Please design the post that carries one end of the bridge on our bench-top router. Two per machine, 200 a year, the same part left and right.

Measure from its foot, its outer edge and its front face. M5 brackets meet the front face 10 and 70 mm from the outer edge, at heights of 30 and 160 mm. One meets the outer edge 10 mm behind the front face, at 90 mm. Two meet the rear face 30 mm from the outer edge, at 50 and 210 mm; they tie in a brace that starts 20 mm behind the front face. Heights need some adjustment on assembly. A flat plate lies on top at 250 mm, with M5 screws 10 and 50 mm from the outer edge, 10 mm behind the front.

The moving table leaves 100 mm of width. At worst one post takes a 200 N upward push, 154 mm in front of it. Indoors, dusty.

Brackets on three faces, all adjustable in height, ask for slots along the post and not for drilled holes. A 20 x 80 mm slotted rail in 6063-T6 has them every 20 mm, at 10, 30, 50 and 70 mm from the edge, just where the brackets sit. Its 20 mm thickness brings the rear face to the brace, and its 80 mm width leaves 20 mm to the table.

It is sawn to 250 mm. The rail's core holes lie on the same 20 mm pitch at mid-thickness, so the first and third from the outer edge are tapped M5, 14 mm deep, for the top plate. Nothing else is machined. Turned about, the same piece serves the other side.

The push acts 154 + 10 = 164 mm from the middle of the post's thickness, which gives 200 x 164 = 33 N m. A solid bar of this size would see 33 000 / 5 333 = 6 MPa. Even if the slots leave only a third of that section, it is 19 MPa, which is small for this alloy. Stiffness front to back comes from the brace.

CAD program (CadQuery, mm):

```python
"""Upright. Z = 0 is its foot. X and Y start in the middle of the section, with the outer edge at X = 40; either wide face can be the front."""

import math
import cadquery as cq

PITCH = 20
RAIL_R = 1.5
SLOT_MOUTH, SLOT_NECK, SLOT_LIP, SLOT_CHAMBER = 9.2, 6.2, 1.8, 11
CORE, WEB, CORE_HOLE = 7.8, 1.6, 4.2
SLOTS = [(k - 1.5) * PITCH for k in range(4)]
END_TAP_DEPTH = 14
SHORT = 250
UPRIGHT_TAPS = (SLOTS[1], SLOTS[3])
M5 = 5


def profile(cells, length):
    """The V-slot section over this row of 20 mm cells: a slot in every free side, a hollow between neighbours."""
    half, core, lean = PITCH / 2, CORE / 2, WEB / math.sqrt(2)
    wall, chamber = half - SLOT_LIP, SLOT_CHAMBER / 2
    slot = [(core, core - lean), (chamber + lean, chamber), (wall, chamber), (wall, SLOT_NECK / 2),
            (half - (SLOT_MOUTH - SLOT_NECK) / 2, SLOT_NECK / 2), (half, SLOT_MOUTH / 2)]
    shoulder = chamber + SLOT_LIP
    beside_slot = [(core, core - lean), (shoulder, shoulder - lean), (shoulder, wall)]
    hollow = beside_slot + [(PITCH - a, b) for a, b in beside_slot[::-1]]

    def cutter(upper):
        corners = upper + [(a, -b) for a, b in upper[::-1]]
        return cq.Workplane("XY").polyline(corners).close().extrude(length)

    slot_cutter, hollow_cutter = cutter(slot), cutter(hollow)
    sides = [(x, angle) for x in cells for angle in (90, -90)] + [(cells[0], 180), (cells[-1], 0)]

    body = (
        cq.Workplane("XY")
        .box(len(cells) * PITCH, PITCH, length, centered=(True, True, False))
        .edges("|Z")
        .fillet(RAIL_R)
    )
    for x, angle in sides:
        body = body.cut(slot_cutter.rotate((0, 0, 0), (0, 0, 1), angle).translate((x, 0, 0)))
    for x in cells[:-1]:
        body = body.cut(hollow_cutter.translate((x, 0, 0)))
    return (
        body.faces(">Z")
        .workplane(origin=(0, 0, length))
        .pushPoints([(x, 0) for x in cells])
        .hole(CORE_HOLE)
    )


length = SHORT
top_taps = [(x, 0) for x in UPRIGHT_TAPS]

result = (
    profile(SLOTS, length)
    .faces(">Z")
    .workplane(origin=(0, 0, length))
    .pushPoints(top_taps)
    .hole(M5, END_TAP_DEPTH)
)
```
